A servo motor drives a robot's wrist through spur gears, and this is the first of them. Datum: the end face of the motor's shaft, measured outward.
- The shaft is Ø34 and has a bore of 18 mm, 36 mm deep. There is no keyway.
- The mating gear has 68 teeth, module 2, 20° pressure angle, no profile shift. It is 16 mm wide, from 15 to 31 mm, on a centre distance of 92 mm.
- Motor and pinion go in together through a Ø110 hole.
- Room ahead ends at 37 mm.
- 42 N m at peak, in both directions, up to 4,500 rpm, in oil.
- Fitting may not load the motor's bearings.
- 800 a year.

92 mm between centres at module 2 makes 92 teeth in all, so this gear has 24. Its teeth are 18 mm wide and overlap the mate by 1 mm at each end, which forgives small errors along the shaft.

The peak torque gives 42 / 0.024 = 1,750 N at the teeth, or about 160 MPa at their roots. The steel is 16MnCr5, turned, hobbed and case hardened, for flanks that last. Each tooth is thinned by 0.1 mm for backlash.

The shank is ground to 18.03 mm. That grip passes about 225 N m by friction over 33 mm, five times the peak, so no key is needed. To spare the motor's bearings, the pinion must slide in without force. Liquid nitrogen shrinks the shank by about 0.035 mm, which leaves only 0.005 mm of play, so the shaft's end is also warmed to 80 °C for another 0.012 mm. A fully round shank still wouldn't slide home: the bore is blind and the shank would shut in its air, which pushes back with up to some 700 N. So the shank has a flat 0.5 mm deep along its whole length to let the air out. That costs a tenth of the grip, which the 225 N m allow for. The shank's tip is tapered to find the bore.

A 28 mm collar, 14 mm long, sets the distance from the shaft's end to the teeth.

CAD program (build123d, mm):

```python
"""Axis 5 pinion. The outer end of its teeth is at z = 0 and the end face of the motor's shaft at z = 32; the shank points to +z, into the shaft."""

import math
from collections import namedtuple
from build123d import *

LEAD_IN, JIG_POINT = 1, 118  # a fitted bore's chamfer; the point angle of the jigs' drills
GRIP = 0.03
VENT = 0.5  # depth of the flat along the shank, which lets the air out of the shaft's blind bore
ORIGIN = (0, 0)
Holes = namedtuple("Holes", "name way level places d depth kind pitch angle", defaults=(0, 140))  # kind: drill, tap or ream; the angle of the drill's point
Gear = namedtuple("Gear", "module teeth shift width backlash", defaults=(0.1,))  # backlash: what comes off each tooth


def point(axis, level, at=ORIGIN):
    return {"X": Vector(level, *at), "Y": Vector(at[0], level, at[1]), "Z": Vector(*at, level)}[axis[-1]]


def sign(way):
    return -1 if way[0] == "-" else 1


def polar(radius, angle, about=ORIGIN):
    return about[0] + radius * math.cos(math.radians(angle)), about[1] + radius * math.sin(math.radians(angle))


def rounded(points):
    """The path round corners (u, v, radius): for each corner, where its arc starts, peaks and ends."""
    path = []
    for before, here, after in zip(points[-1:] + points[:-1], points, points[1:] + points[:1]):
        at, radius = Vector(*here[:2]), here[2] if len(here) > 2 else 0
        back, on = (Vector(*before[:2]) - at).normalized(), (Vector(*after[:2]) - at).normalized()
        half = math.acos(max(-1, min(1, back.dot(on)))) / 2
        run = radius / math.tan(half) if radius else 0
        path.append((at + back * run, at + (back + on).normalized() * (radius / math.sin(half) - radius) if radius else at, at + on * run))
    return path


def belt(circles):
    """The path of a belt anticlockwise round circles (u, v, radius); a negative radius is an idler that presses it in."""
    normals = [math.degrees(math.atan2(b[1] - a[1], b[0] - a[0]) - math.acos((a[2] - b[2]) / math.dist(a[:2], b[:2]))) for a, b in zip(circles, circles[1:] + circles[:1])]
    path = []
    for (u, v, radius), come, go in zip(circles, normals[-1:] + normals[:-1], normals):
        sweep = (go - come) % 360 if radius > 0 else -((come - go) % 360)
        path.append(tuple(Vector(*polar(radius, come + sweep * f, (u, v))) for f in (0, 0.5, 1)))
    return path


def sketch(path, plane=Plane.XY):
    edges = []
    for (start, peak, end), following in zip(path, path[1:] + path[:1]):
        if (end - start).length > 1e-6:
            edges.append(Edge.make_three_point_arc(start, peak, end))
        if (following[0] - end).length > 1e-6:
            edges.append(Edge.make_line(end, following[0]))
    with BuildSketch(plane) as drawn:
        add(Face(Wire(edges)))
    return drawn.sketch


def across(axis, level):
    return {"X": Plane.YZ.offset(level), "Y": Plane.XZ.offset(-level), "Z": Plane.XY.offset(level)}[axis[-1]]


def slab(axis, path, start, end, edge=0, foot=0, taper=0):
    """An outline extruded along an axis, with draft, and with its far edge and its foot rounded."""
    way = point(axis, 1 if end > start else -1)
    with BuildPart() as body:
        extrude(sketch(path, across(axis, start)), abs(end - start), dir=way)
        if taper:
            draft([f for f in body.faces() if abs(f.normal_at().dot(way)) < 0.5], Plane(point(axis, start), z_dir=way), taper)
        for radius, which in ((edge, -1), (foot, 0)):
            if radius:
                fillet(body.faces().sort_by(Axis((0, 0, 0), way))[which].edges(), radius)
    return body.part


def block(x0, x1, y0, y1, z0, z1, edge=0):
    with BuildPart() as body:
        with Locations((x0, y0, z0)):
            Box(x1 - x0, y1 - y0, z1 - z0, align=Align.MIN)
        if edge:
            fillet(body.edges(), edge)
    return body.part


def turned(profile, axis="Z", at=ORIGIN):
    """A profile of (diameter, level, corner radius) revolved about an axis."""
    outward, along = point(axis, 0, (1, 0)), point(axis, 1)
    with BuildPart() as body:
        revolve(sketch(rounded([(d / 2, *rest) for d, *rest in profile]), Plane(point(axis, 0, at), outward, outward.cross(along))), Axis(point(axis, 0, at), along))
    return body.part


def drum(axis, d, start, end, at=ORIGIN, edge=0, bore=0):
    return turned([(bore, start), (d, start), (d, end, edge), (bore, end)], axis, at)


def cut(*shapes):
    add(list(shapes), mode=Mode.SUBTRACT)


def drill_point(d, angle=140):
    return d * round(0.5 / math.tan(math.radians(angle / 2)), 2) if d <= 25 else 0  # larger drills are flat


def cutters(feature):
    way = sign(feature.way)
    if isinstance(feature, Holes):
        d, mouth, floor = feature.d, feature.level + way * 0.5, feature.level - way * feature.depth
        profile = [(0, mouth), (d, mouth), (d, floor)]
        if feature.kind == "tap" or feature.kind == "ream" and feature.angle != JIG_POINT:  # in a jig the reamer goes as deep as the drill
            d, under = (d - feature.pitch, 2 * feature.pitch) if feature.kind == "tap" else (d - 0.2, 2)
            profile += [(d, floor), (d, floor := floor - way * under)]
        tool = turned([*profile, (0, floor - way * drill_point(d, feature.angle))], feature.way)
        return [tool.moved(Pos(point(feature.way, 0, at))) for at in feature.places]
    if len(feature.circles) > 1:
        return [slab(feature.way, belt(feature.circles), feature.floor, feature.top)]
    (*at, radius), top = feature.circles[0], feature.top
    mouth = [(2 * radius, top - way * LEAD_IN), (2 * (radius + LEAD_IN), top)] if feature.fit else [(2 * radius, top)]
    return [turned([(0, feature.floor), (2 * radius, feature.floor), *mouth, (0, top)], feature.way, at)]


def machine(features):
    if features:
        cut(*(tool for feature in features for tool in cutters(feature)))


Motor = namedtuple("Motor", "square length pilot circle screw flange shaft socket rotor ring")
MOTOR_5 = Motor(126, 195, 110, 145, 8, 14, 34, 18, 78, 115)
SOCKET_DEPTH = 36
PINION_5 = Gear(2, 24, 0, 18)
NECK_5 = 14


def tip_d(gear):
    return gear.module * (gear.teeth + 2 + 2 * gear.shift)


def root_d(gear):
    return tip_d(gear) - 4.5 * gear.module


def teeth(gear):
    pressure = math.radians(20)
    base, tip, root = gear.module * gear.teeth / 2 * math.cos(pressure), tip_d(gear) / 2, root_d(gear) / 2
    thick = (math.pi / 2 + 2 * gear.shift * math.tan(pressure) - gear.backlash / gear.module) / gear.teeth + math.tan(pressure) - pressure
    low = max(base, root)
    flank = [(r, math.degrees(thick - math.tan(math.acos(base / r)) + math.acos(base / r))) for r in (low, 0.6 * low + 0.4 * tip, tip)]
    path = []
    for at in (360 * k / gear.teeth for k in range(gear.teeth)):
        up, down = ([Vector(*polar(r, at + side * half)) for r, half in flank] for side in (-1, 1))
        foot = [[(Vector(*polar(root, at + side * flank[0][1])),) * 3] if root < base else [] for side in (-1, 1)]
        path += [*foot[0], tuple(up), tuple(down[::-1]), *foot[1]]
    return path


def pinion_profile(gear, motor, neck):
    """Teeth, a collar and the shank that is shrunk into the motor's shaft."""
    d, end = motor.socket + 10, gear.width + neck
    return [(0, 0), (tip_d(gear), 0), (tip_d(gear), gear.width), (d, gear.width), (d, end), (motor.socket + GRIP, end), (motor.socket + GRIP, end + SOCKET_DEPTH - 3), (motor.socket - 2, end + SOCKET_DEPTH - 1), (0, end + SOCKET_DEPTH - 1)]


PINION_5_PROFILE = pinion_profile(PINION_5, MOTOR_5, NECK_5)
gear = PINION_5
profile = PINION_5_PROFILE
features = ()
keyway = None

core = root_d(gear) - 0.2
with BuildPart() as body:
    extrude(sketch(teeth(gear)), gear.width, dir=(0, 0, 1))
    cut(drum("Z", core - 0.4, -1, gear.width + 1))
    add(turned([(core if d == tip_d(gear) else d, level) for d, level in profile]))
    if keyway:
        cut(block(0, keyway[0] / 2 + keyway[2], -keyway[1] / 2, keyway[1] / 2, -20, gear.width + 20))
    machine(features)
    flat, collar_end = (MOTOR_5.socket + GRIP) / 2 - VENT, gear.width + NECK_5
    cut(block(flat, flat + 2, -5, 5, collar_end, collar_end + SOCKET_DEPTH))

result = body.part
```
